Design the anchor that holds a landing leg to a drone's moulded polyethylene tank. Each tank has four, so 1,200 a year. The anchor sits in the mould while the 3 mm wall forms around it, and the leg is fitted later.

Datum: the face that the leg seats on, which stands 2.5 mm proud of the tank's outer surface. The leg's end is a flat strip, 27.6 mm wide and 2.4 mm thick, with two 7 mm holes on its centre line, 8 mm above and 8 mm below the anchor's middle. M5 screws with 1.2 mm washers reach 6.4 mm past the face.

A hard landing pushes the leg up with 204 N. The inside holds crop chemicals, and nothing may leak along the screws.

The plastic has to hold this piece by shape, as polyethylene bonds poorly to metal. I mill it from 6061 as a neck of 28 x 14 mm on a wider base of 32 x 18. The base gives a 2 mm step all round, and the melt closes over it. The step lies 5.5 mm behind the face: 2.5 mm stands proud, and the remaining 3 mm is just the tank's wall.

Long rounded shapes keep it from turning and leave no sharp corners in the plastic as seen from the face. The base's front and back rims are rounded to 1 mm, because square ones would each cut a sharp notch into the plastic, where a crack can start. That leaves 1 mm of the step flat. The surface stays bare for the melt to grip.

Both M5 threads are blind. They are 8 mm deep for 6.4 mm of screw, and the drill's tip ends about 0.8 mm before the back of the 12 mm thick piece. So no hole leads to the liquid, even if the skin behind were to crack. At 204 N over two screws the threads are hardly loaded; the plastic around the step is what a drop test should look at.

CAD program (CadQuery, mm):

```python
"""Tank insert. Bolted in the mould, so that the wall closes round its wide base. Its threads are blind, and no hole reaches the liquid.

The leg seats on z = 0. On the tank, x points up and z outward.
"""

from math import radians, tan
import cadquery as cq

PITCH = {3: 0.5, 4: 0.7, 5: 0.8, 6: 1.0}
INSERT_NECK = (28, 14, 5.5)
INSERT_BASE = (32, 18, 6.5)
INSERT_RIM_R = 1  # on the base's front and back rims, so that they don't notch the plastic
INSERT_THREAD = 8
LEG_BOLT_Z = (437, 421)


def tapped(d, depth):
    """A blind tapped hole: the thread, and three pitches of the drilled hole beyond it."""
    core = d - PITCH[d]
    end = depth + 3 * PITCH[d]
    tip = end + core / 2 / tan(radians(70))
    return (
        cq.Workplane("XZ")
        .polyline([(0, 0), (d / 2, 0), (d / 2, -depth), (core / 2, -depth), (core / 2, -end), (0, -tip)])
        .close()
        .revolve(360, (0, 0, 0), (0, 1, 0))
    )


INSERT_HOLES = [z - sum(LEG_BOLT_Z) / 2 for z in LEG_BOLT_Z]


def insert_room():
    """A leg's insert without its threads, from its face."""
    neck = cq.Workplane("XY").slot2D(*INSERT_NECK[:2]).extrude(-INSERT_NECK[2])
    return (
        cq.Workplane("XY")
        .workplane(offset=-INSERT_NECK[2])
        .slot2D(*INSERT_BASE[:2])
        .extrude(-INSERT_BASE[2])
        .faces("|Z")
        .edges()
        .fillet(INSERT_RIM_R)
        .union(neck)
    )


part = insert_room()
for x in INSERT_HOLES:
    part = part.cut(tapped(5, INSERT_THREAD).translate((x, 0, 0)))

result = part
```
